Vertical shaft that joins the disc of a DN150 water valve to the drive above it. Heights are in mm above the pipe's axis.

- Disc: socket 17.05 mm along the disc by 18.05 mm across it, from 51 to 74.
- Rubber liner: 21.4 mm hole, 74 to 82.
- 22 mm bushes: 82 to 102, 159 to 174 and 177 to 192. The last gap holds an O-ring of 2 mm cord in a 25 mm bore.
- The shaft enters from above. A 4 mm plate at 193 to 197, with a 19 mm slot, then keeps 16 bar (24 bar on test) from driving it out.
- Drive: 17 mm ISO 5211 square, parallel to the disc, standing 19 mm over a face at 200.
- With the drive off, the stem must show the disc's direction.
- Loads: 14.1 kN sideways at 63, and 135 Nm.
- 4,000 a year, in water of 2 to 70 °C.

The side load decides the material. The nearest bush is centred 29 mm from it, so the shaft bends under 14.1 kN × 29 mm = 410 Nm. At 21.95 mm diameter that is 32 × 410,000 / (π × 21.95³) = 395 MPa. I choose 420 stainless, hardened and tempered, turned from bar, with milled flats and a ground running surface.

The lower end is turned down to 21 mm, so that the edges of its flats pass the O-ring and the liner's hole without cutting them. The flats measure 16.95 by 17.95 mm and cannot enter the socket a quarter turn out. The 3 mm slot across the stem's top therefore always lies along the disc.

An 18 mm neck, 4.5 mm wide, takes the plate with 0.25 mm of play above and below. The shoulder under it overlaps the plate's slot by about 1.5 mm a side. It passes on the test load of 2.4 × π/4 × 21.95² = 0.9 kN.

The model, in OpenSCAD:

```openscad
// Upper shaft.

$fn = 96;

TOP_Z = 200;
F07_RECESS = 3;
SQUARE = 17;
STEM_UP = 19;
FLAT_Z = 73;
HUB_SQUEEZE = 1;
HUB_END = FLAT_Z + HUB_SQUEEZE;
SHAFT_D = 22;
SHAFT_END = 52;
PLAY = 0.05;
// the lower end is turned down to DRIVE_R, to pass O-ring and liner
SHAFT_R = (SHAFT_D - PLAY) / 2;
DRIVE_R = 10.5;
SHOULDER = HUB_END + 0.5;
DRIVE_W = SQUARE + 1;
// EN 593: the stem's end shows how the disc stands
STEM_SLOT_W = 3;
STEM_SLOT_H = 2;
FLAT_CHAMFER = 1;
RETAINER_T = 4;
NECKED_D = 18;
RETAINER_PLAY = 0.25;
RETAINER_Z = TOP_Z - F07_RECESS - RETAINER_T;
LEAD_IN = 1;
eps = 0.01;

// The solid of an (r, z) outline about z.
module turned(points) {
    rotate_extrude() polygon(points);
}

// A box centred on z, from z0 up to z1.
module block(x, y, z0, z1) {
    translate([-x / 2, -y / 2, z0]) cube([x, y, z1 - z0]);
}

// What is milled off a shaft from its end at z = 0 down: four flats, each with a lead-in.
module flats(width, length) {
    x = SQUARE - PLAY;
    y = width - PLAY;
    inset = 2 * (FLAT_CHAMFER + eps);
    difference() {
        translate([0, 0, -length]) cylinder(r = SHAFT_D, h = length + eps);
        hull() {
            block(x, y, -length - eps, -FLAT_CHAMFER);
            block(x - inset, y - inset, -length, eps);
        }
    }
}

DRIVE_END = [[DRIVE_R - 1, SHAFT_END], [DRIVE_R, SHAFT_END + 2], [DRIVE_R, SHOULDER], [SHAFT_R, SHOULDER + LEAD_IN]];
DRIVE_L = SHOULDER - SHAFT_END;
SQUARE_L = STEM_UP - 1;

r = SHAFT_R;
top = TOP_Z + STEM_UP;
z0 = RETAINER_Z - RETAINER_PLAY;
z1 = RETAINER_Z + RETAINER_T + RETAINER_PLAY;

module shaft() {
    difference() {
        turned(concat(
            [[0, SHAFT_END]],
            DRIVE_END,
            [[r, z0], [NECKED_D / 2, z0], [NECKED_D / 2, z1], [r, z1], [r, top - 1], [r - 1, top], [0, top]]
        ));
        translate([0, 0, SHAFT_END]) rotate([180, 0, 0]) flats(DRIVE_W, DRIVE_L);
        translate([0, 0, top]) flats(SQUARE, SQUARE_L);
        translate([0, 0, top]) block(SHAFT_D, STEM_SLOT_W, -STEM_SLOT_H, eps);
    }
}

shaft();
```
